- Drives the hollow input shaft of a robot's base reducer from a pinion beside it.
- Datum: the shaft's lower end face, and its axis.
- Shaft: 54 outside, 33 bore, six M4 threads on a 44 circle.
- Pinion: module 1, 33 teeth, 20 degree pressure angle, axis 54 away. Its teeth lie from 3.5 to 19 below the datum.
- Ratio wanted: 75 to 33, with little backlash.
- A fixed floor lies 27 below the datum. The reducer's turning carrier begins 6 above the datum, round the shaft. A cable tube 30 across passes up the middle.
- Peak torque 16 N m in both directions, about 1,220 rpm, in grease.
- 400 a year.

Centres of 54 and the ratio fix module 1 with 75 teeth. At peak the tooth force is 16 / 0.0375 = 427 N. Over a 15 mm face that is only about 65 MPa in bending, so wear decides the material: 16MnCr5, hobbed and case-hardened. The teeth are thinned by 0.03 for backlash.

A register, 54 across and 2 deep, centres the gear on the outside of the shaft. It is ground after hardening, because any runout there would vary the lash. The teeth lie 4 to 19 below the shaft's end, inside the pinion's length. A 62 mm hub joins them to the register and leaves a 4 mm wall round it.

Six M4 heads sink 6 deep into the lower face, clear of the floor. The 33 bore leaves 1.5 all round the cable tube.

The part in CadQuery (millimetres):

```python
"""J1 centre gear, drawn upward from its lower face: z = 0 lies 19 below the shaft's end. TEETH_Z and CENTRE_SHAFT_Z are heights over the robot's foot."""

import math
import cadquery as cq

LEAD_IN = 0.5
CLEARANCE = {2: 2.4, 3: 3.4, 4: 4.5, 5: 5.5, 6: 6.6}
COUNTERBORE = {3: 6.2, 4: 8, 5: 10, 6: 11}
RECESS = 2
CENTRE_CIRCLE = (6, 44, 4)
CENTRE_SHAFT_D = 54
CENTRE_BORE = 33
CENTRE_SHAFT_Z = 182
MODULE = 1
GEAR_TEETH = 75
BACKLASH = 0.03
TEETH_Z = 163
TEETH_WIDTH = 15
GEAR_HUB = 62


def polar(r, angle):
    return r * math.cos(math.radians(angle)), r * math.sin(math.radians(angle))


def gear_outline(teeth):
    """Involute teeth of 20 degrees, the first on +x."""
    pitch = MODULE * teeth / 2
    base, root, tip = pitch * math.cos(math.radians(20)), pitch - 1.25 * MODULE, pitch + MODULE
    involute = lambda r: math.tan(a := math.acos(min(base / r, 1))) - a
    half = lambda r: math.degrees((math.pi * MODULE / 2 - BACKLASH) / 2 / pitch + involute(pitch) - involute(r))
    outline = cq.Workplane("XY")
    for k in range(teeth):
        a = 360 * k / teeth
        rise, fall = ([polar(r, a + side * half(r)) for r in (root, pitch, tip)] for side in (-1, 1))
        outline = outline.lineTo(*rise[0]) if k else outline.moveTo(*rise[0])
        outline = outline.threePointArc(rise[1], rise[2]).lineTo(*fall[2]).threePointArc(fall[1], fall[0])
    return outline.close()


GEAR_HEIGHT = CENTRE_SHAFT_Z + RECESS - TEETH_Z
count, circle_d, m = CENTRE_CIRCLE

# Teeth and hub
gear = gear_outline(GEAR_TEETH).extrude(TEETH_WIDTH)
gear = gear.faces(">Z").workplane().circle(GEAR_HUB / 2).extrude(GEAR_HEIGHT - TEETH_WIDTH)
gear = gear.edges(cq.selectors.NearestToPointSelector((0, 0, TEETH_WIDTH))).fillet(0.8)

# Shaft recess and bore
gear = gear.faces(">Z").workplane().hole(CENTRE_SHAFT_D, RECESS)
gear = gear.faces(">Z").edges().chamfer(LEAD_IN)
gear = gear.faces("<Z").workplane().hole(CENTRE_BORE)

# Screw holes, sunk from the lower face
gear = (
    gear.faces("<Z").workplane()
    .polarArray(circle_d / 2, 0, 360, count)
    .cboreHole(CLEARANCE[m], COUNTERBORE[m], 6)
)

result = gear
```
